Two stereo cameras look out of the head of a delivery robot, and this part holds them at their angle. Take as datum the roof's top face, midway between two M4 nuts at y ±40.

The cameras sit side by side at y ±31, the middle of their backs 26 mm ahead of the nuts and 25 up, looking 15 degrees down. Each is 60 x 16 mm, weighs 35 g, and has M3 threads 20 mm to either side of its middle. A USB-C plug, 10 x 5, goes straight into the middle of its back; pushing it in takes up to 40 N.

Nothing may reach more than 12 mm behind the nuts or 36 mm above the roof. It is dry inside the head. We build 2,000 robots a year with one of these in each.

Both cameras share one angle, so one bent plate can set it for the pair. It is 2 mm aluminium, laser cut and bent once: a flat foot on the roof, and an upright 116 mm wide that leans 15 degrees forward, so that the cameras screwed to its front look down by as much.

The cameras weigh almost nothing; the plugs set the load. A push of 40 N, 25 mm up, gives 1,000 N mm at the bend, or 13 MPa on 77 mm³.

Behind each camera an 18 mm notch, open at the top, lets the plug through. The notches start 6 mm below the camera's middle, so the bend keeps its full width. The foot has two 4.5 mm holes and ends 8 mm behind them. The upright has four 3.4 mm holes and stands about 33 mm over the roof.

The model, in build123d:

```python
"""Camera bracket. x is forward and z up, from an origin on the floor under the robot; the brief's datum, on the roof midway between the nuts, lies at (148, 0, 923)."""

from build123d import *

SIDES = (1, -1)  # left, right
CAMERA = Pos(174, 0, 948) * Rot(0, 15, 0)  # the middle of the cameras' seat; they look 15 degrees down
CAMERA_Y, CAMERA_HOLES, CAMERA_FOOT = 31, 40, (148, 40)
SHEET_T = 2
SHELF_T = 3
ROOF_Z = 920
ROOF_TOP = ROOF_Z + SHELF_T
CLEAR = {3: 3.4, 4: 4.5, 5: 5.5, 6: 6.6}


def both(*points):
    """Each point on the left, then its twin on the right."""
    return [(p[0], s * p[1], *p[2:]) for p in points for s in SIDES]


CAMERA_SCREWS = [s * CAMERA_Y + t * CAMERA_HOLES / 2 for s in SIDES for t in SIDES]


def outline(points):
    """A face from corners (x, y) or (x, y, radius)."""
    face = Face(Wire.make_polygon([p[:2] for p in points]))
    for x, y, radius in (p for p in points if len(p) == 3):
        face = face.fillet_2d(radius, [face.vertices().sort_by_distance((x, y, 0))[0]])
    return face if face.normal_at().Z > 0 else -face


def block(x0, x1, y0, y1, z0, z1):
    return Solid.make_box(x1 - x0, y1 - y0, z1 - z0, Plane((x0, y0, z0)))


def holes(points, d, z0, z1):
    """Upright holes in the piece being built."""
    add([Solid.make_cylinder(d / 2, z1 - z0, Plane((x, y, z0))) for x, y in points], mode=Mode.SUBTRACT)


def cross_holes(points, way, d, reach=6):
    """Holes along a way, reaching as far to each side of their points."""
    add([Solid.make_cylinder(d / 2, 2 * reach, Plane(Vector(p) - Vector(way) * reach, z_dir=way)) for p in points], mode=Mode.SUBTRACT)


def fold(plane, line, t, width, radius=None):
    """Bent sheet along a middle line in the plane, as wide to each side of it."""
    points, radius, faces = [Vector(p) for p in line], radius or t, {1: [], -1: []}
    for k, p in enumerate(points):
        a, b = ((points[j + 1] - points[j]).normalized() for j in (max(k - 1, 0), min(k, len(points) - 2)))
        mitre = Vector(-a.Y - b.Y, a.X + b.X) / (1 + a.dot(b)) * t / 2
        for side, face in faces.items():
            corner = p + mitre * side
            face.append((corner.X, corner.Y, radius + t * (side * a.cross(b).Z < 0))[:3 if 0 < k < len(points) - 1 else 2])
    add(Solid.extrude(plane.offset(-width / 2) * outline(faces[1] + faces[-1][::-1]), plane.z_dir * width))


top, middle = (CAMERA * Pos(-SHEET_T / 2, 0, 8)).position, (CAMERA * Pos(-SHEET_T / 2, 0, 0)).position
foot = ROOF_TOP + SHEET_T / 2
heel = middle + (top - middle) * ((foot - middle.Z) / (top.Z - middle.Z))
with BuildPart() as bracket:
    fold(Plane.XZ, [(CAMERA_FOOT[0] - 8, foot), (heel.X, foot), (top.X, top.Z)], SHEET_T, 116)
    holes(both(CAMERA_FOOT), CLEAR[4], ROOF_TOP, ROOF_TOP + SHEET_T)
    cross_holes([(CAMERA * Pos(0, y, 0)).position for y in CAMERA_SCREWS], Plane(CAMERA).x_dir, CLEAR[3])
    add([CAMERA * block(-5, 5, s * CAMERA_Y - 9, s * CAMERA_Y + 9, -6, 10) for s in SIDES], mode=Mode.SUBTRACT)  # for the plugs

result = bracket.part
```
